A winch's holding pawl turns on this part, which also keeps the two sides of the frame apart. An M6 bolt through it clamps the sides. Start from the inner face of the left side:

- right side's inner face: 82.68 mm
- pawl: 4.76 mm thick, bore 9.7 mm, between 72.9 and 78.15 mm, with 0.5 mm of float in all
- collar: bore 9.7 mm, from 78.15 mm to the right side. It stops the pawl on that side; this part must stop it on the other.

The pawl pushes with 2.1 kN, square to the axis, when the winch holds its load. The strap, 50 mm wide, passes underneath and may touch. Expect salt water and grease. 50,000 a year.

One tube from side to side does both jobs: clamped by the bolt, it sets the width, and the pawl stays free on it.

It is sawn from S355 tube, 11.1 mm across with a 2.4 mm wall, whose 6.3 mm bore passes the M6 bolt. One end is turned to 9.5 mm over the last 9.8 mm. That makes the pawl's bearing, with 0.2 mm of play, and leaves a 0.8 mm shoulder that stops the pawl on the left. A small chamfer on this end leads the pawl and collar on.

The pawl sits close to the right side, which takes 1.9 kN of its 2.1 kN. At 7.2 mm from that face the bending moment is 13.7 N m. On the turned section, 9.5 mm over 6.3 mm, this gives about 200 MPa without any help from the bolt. Zinc plating protects it.

CAD program (CadQuery, mm):

```python
"""Spacer. One tube from cheek to cheek; the pawl turns on its stepped end."""

import cadquery as cq

INCH = 25.4
WIDTH = 88
FRAME_T = 2.66
INNER = WIDTH / 2 - FRAME_T
PAWL_X = 31.8
SPACER_D, SPACER_WALL, SPACER_CHAMFER = 7 / 16 * INCH, 2.4, 0.3
PIVOT_D = 9.5
PAWL_FLOAT = 0.5
SPACER_STEP = PAWL_X - PAWL_FLOAT / 2

spacer = (
    cq.Workplane("XY")
    .circle(SPACER_D / 2)
    .extrude(INNER + SPACER_STEP)
    .faces(">Z")
    .workplane()
    .circle(PIVOT_D / 2)
    .extrude(INNER - SPACER_STEP)
    .faces(">Z")
    .edges()
    .chamfer(SPACER_CHAMFER)
    .faces(">Z")
    .workplane()
    .hole(SPACER_D - 2 * SPACER_WALL)
)

result = spacer
```
